On top of a ball launcher's column a small gearmotor swings the head, and this part keeps fingers and dust out of it; people will also lift the 0.9 kg launch unit by it. With x measured backward from the swing axis and heights from the column's top rim, the column spans x = 20 to 87 and 24.5 mm to each side; the motor's body reaches x = 76.3 and height 21.3, and its solder tags, no higher than 10.3, reach x = 79; the swing pin's screw, at x = 0, reaches 9; the deck's nose reaches x = -7; two 6 mm bosses for 2.9 mm screws end at (68, ±16), height 17; the swinging bracket stays below -18; the head, when tipped up by 30°, has its back at x = -14 and swings 15° to each side; and a bowl's rim passes at x = 93. The yearly need is 20,000.

The cap is a hood open below, injection moulded in ABS with 2.5 mm walls, and it pulls straight off its core. It overlaps the column by 13 mm with 0.8 mm of gap, and its edge stays 5 mm above the swinging bracket.

Inside, the roof is 22.5 mm above the rim, just over 1 mm clear of the motor. The back wall ends at x = 90.3, which leaves 2.7 mm to the bowl. The front reaches x = -10.5 and covers the deck's nose and the swing pin; its corners are cut off at a slant, and the roof falls away at front and back.

Two sunk wells bring the roof down onto the bosses, so the screws clamp solid plastic and their heads lie below the surface. They share the 9 N of a straight lift; lifting at the front also pries at them, which a test must settle.

The model, in CadQuery:

```python
"""Swing cap: x runs backward from the swing axis, and z = 0 is the cap's lower edge, 13 mm below the column's rim.

COLUMN_BACK, PIVOT_X and the x of CAP_SCREWS count from the ball feeder's axis; COLUMN_TOP, CAP_Z, CAP_TOP and CAP_SCREW_Z from the table.
"""

import math
import cadquery as cq

WALL = 2.5
DRAFT = 1.0
FINE_DRAFT = 0.6
CLEAR_D = 3.3
WELL_D = 6.4
COLUMN_BACK = -146
COLUMN_TOP = 263
PIVOT_X = -233
CAP_Z, CAP_TOP, CAP_HALF, CAP_NOSE = 250, 288, 27.8, 10.5
CAP_SCREWS, CAP_SCREW_Z = ((-165, -16), (-165, 16)), 280


def lean(height, angle=DRAFT):
    """What a drafted wall gives way over a height."""
    return height * math.tan(math.radians(angle))


def behind_pivot(x):
    return x - PIVOT_X


def cap_plan(inset=0.0):
    nose, back, half = -CAP_NOSE + inset, behind_pivot(COLUMN_BACK) + WALL + 0.8 - inset, CAP_HALF - inset
    points = [
        (nose, 9 - inset / 2),
        (nose, -9 + inset / 2),
        (10 + inset / 2, -half),
        (back, -half),
        (back, half),
        (10 + inset / 2, half),
    ]
    return cq.Sketch().polygon(points + points[:1]).vertices().fillet(4.5 - inset).reset()


def cap_screws():
    return [(behind_pivot(x), y) for x, y in CAP_SCREWS]


def swing_cap_skin(inset=0.0):
    shoulder = COLUMN_TOP + 1 - CAP_Z
    top, back = CAP_TOP - CAP_Z - inset, behind_pivot(COLUMN_BACK) + 4
    lower = cq.Workplane("XY").placeSketch(cap_plan(inset)).extrude(shoulder, taper=FINE_DRAFT)
    upper = (
        cq.Workplane("XY", origin=(0, 0, shoulder))
        .placeSketch(cap_plan(inset + lean(shoulder, FINE_DRAFT)))
        .extrude(top - shoulder, taper=2)
    )
    # The roof falls away to the nose and to the back
    slopes = (
        cq.Workplane("XZ")
        .polyline([(-CAP_NOSE - 1, top - 10 - inset / 2), (-2 + inset / 2, top), (-CAP_NOSE - 1, top)])
        .close()
        .polyline([(back, top - 15 - inset / 2), (back, top), (back - 13 - inset / 2, top)])
        .close()
        .extrude(CAP_HALF + 1, both=True)
    )
    floor = CAP_SCREW_Z - CAP_Z + WALL - inset
    height, radius = CAP_TOP - CAP_Z - floor, (WELL_D + 1.3 * inset) / 2
    well = cq.Solid.makeCone(radius, radius + lean(height), height)
    wells = (
        cq.Workplane("XY", origin=(0, 0, floor))
        .pushPoints(cap_screws())
        .eachpoint(lambda loc: well.moved(loc))
    )
    return lower.union(upper).cut(slopes).cut(wells)


def make_swing_cap():
    screw_holes = (
        cq.Workplane("XY")
        .pushPoints(cap_screws())
        .circle(CLEAR_D / 2)
        .extrude(CAP_SCREW_Z - CAP_Z + WALL)
    )
    return swing_cap_skin().cut(swing_cap_skin(WALL)).cut(screw_holes)


result = make_swing_cap()
```
